Between the two jaws of a gripper the body's top is open, and a wedge rises there. Cover that opening.

Datum: centre of the body's top face, Z 0, jaws moving along X.
- Opening: a slot 15.8 mm wide along X, widened to 19 mm diameter at the centre.
- Below: the jaws' inner ends pass at Z -0.3 and the wedge rises to Z -0.4.
- Beside: with jaws closed, their full height begins at X ±20.5.
- Above: fingers lie across the jaw tops at Z 1, and nothing may reach them.
- With jaws open, lead-ins in their inner ends reach X ±21.05, sloping down at 45° toward the centre. No gap may pass a 1 mm wire.
- Body threads: M3 at X ±15, Y ±15, with mouths countersunk to 5.2 mm.
- Dry indoor air, handled often. No load but knocks. 1,200 a year.

Only 1 mm lies between the body and the fingers, so the cover is a flat sheet of 0.8 mm, laser cut from 304 stainless. It needs no coating and is tumbled to take off the edges.

It is 40 mm square. That reaches X ±20, 0.5 mm short of the closed jaws. With the jaws open, the gap from its edge to the slope of their lead-ins is about 0.95 mm, which just keeps a 1 mm wire out. A shorter cover would open that gap.

An M3 countersunk head is deeper than the sheet. The holes are therefore 5.2 mm wide with a countersink to 6.4 mm, and the head's lower part sinks on into the body's countersunk mouths. That keeps the heads below the fingers. The holes are drilled and countersunk in a jig. The corners are rounded to 6 mm.

The part in CadQuery (millimetres):

```python
"""Top cover."""

import cadquery as cq

COVER_SIZE, COVER_R, COVER_THICKNESS = 40, 6, 0.8
COVER_SCREW_XY, COVER_HOLE, COVER_SINK = 15, 5.2, 6.4
COVER_SCREWS = [(i * COVER_SCREW_XY, j * COVER_SCREW_XY) for i, j in ((1, 1), (-1, 1), (-1, -1), (1, -1))]

cover = (
    cq.Workplane("XY")
    .box(COVER_SIZE, COVER_SIZE, COVER_THICKNESS, centered=(True, True, False))
    .edges("|Z")
    .fillet(COVER_R)
    .faces(">Z")
    .workplane()
    .pushPoints(COVER_SCREWS)
    .cskHole(COVER_HOLE, COVER_SINK, 90)
)

result = cover
```
